We need a guard that covers a motor's fan and steers its air along the motor's ribs. Distances run from the motor housing's rear face, where the guard begins.

The housing is a 118 mm tube with ribs out to radius 70. Three posts stand at 90, 210 and 330°; their outer faces are at radius 68.6, 5 mm out, and lean inward by 1.5°. Each takes an M4 screw, 11 out. The fan is 112 in diameter and its blades end at 46; the shaft ends at 52. Air enters from the far end. Fingers must not reach the blades. Two adhesive plates, 64 x 39 and 37 x 32, go on the outside. It gets knocked about on building sites at 0 to 50 °C. Avoid side cores in the tool.

The posts' 1.5° lean suits a moulding's draft, so the cowl is a slightly conical cup in PA6-GF30, 2.2 thick, that sits against them over their height. At the mouth it is 71 in outside radius. That leaves a ring nearly 10 mm wide round the tube, through which the air runs on between the ribs.

It is 72 long, so the grille's inner face is 24 mm beyond the blades. The 52 openings are 7 mm square, too small for a finger, with 2.5 mm bars between them; together they pass about 25 cm². A 24 mm radius at the closed end turns the wall into the grille without a corner to crack.

The grille is formed in the direction of draw. The three 4.5 mm screw holes are not, so they are drilled in a jig afterwards, which saves three side cores. The smooth sides take the plates.

The model, in build123d:

```python
"""Cowl."""

import math
from build123d import *

COWL_R, COWL_L, COWL_T, COWL_EDGE_R, COWL_DRAFT = 71, 72, 2.2, 24, 1.5
COWL_ANGLES, COWL_SCREW_Z = (90, 210, 330), 11
UP = (Align.CENTER, Align.CENTER, Align.MIN)
CUT = Mode.SUBTRACT


def slope(angle):
    return math.tan(math.radians(angle))


def polar(r, angle):
    return (r * math.cos(math.radians(angle)), r * math.sin(math.radians(angle)))


def cowl_radius(z):
    return COWL_R - z * slope(COWL_DRAFT)


COWL_SCREWS = [Plane((*polar(cowl_radius(COWL_SCREW_Z - 3), a), COWL_SCREW_Z), z_dir=(*polar(1, a), 0)) for a in COWL_ANGLES]


def cowl_form(t):
    with BuildPart() as p:
        Cone(COWL_R - t, cowl_radius(COWL_L - t) - t, COWL_L - t, align=UP)
        fillet(p.edges().sort_by(Axis.Z)[-1], COWL_EDGE_R - t)
    return p.part


def cowl_moulding():
    with BuildPart() as p:
        add(cowl_form(0))
        add(cowl_form(COWL_T), mode=CUT)
        grille = [at for at in GridLocations(9.5, 9.5, 8, 8) if at.position.length < 40]
        with BuildSketch(Plane.XY.offset(COWL_L)), Locations(*grille):
            Rectangle(7, 7)
        extrude(amount=-COWL_T, taper=3, mode=CUT)
    return p.part


with BuildPart() as p:
    add(cowl_moulding())
    with Locations(*COWL_SCREWS):
        Cylinder(2.25, 8, mode=CUT)

result = p.part
```
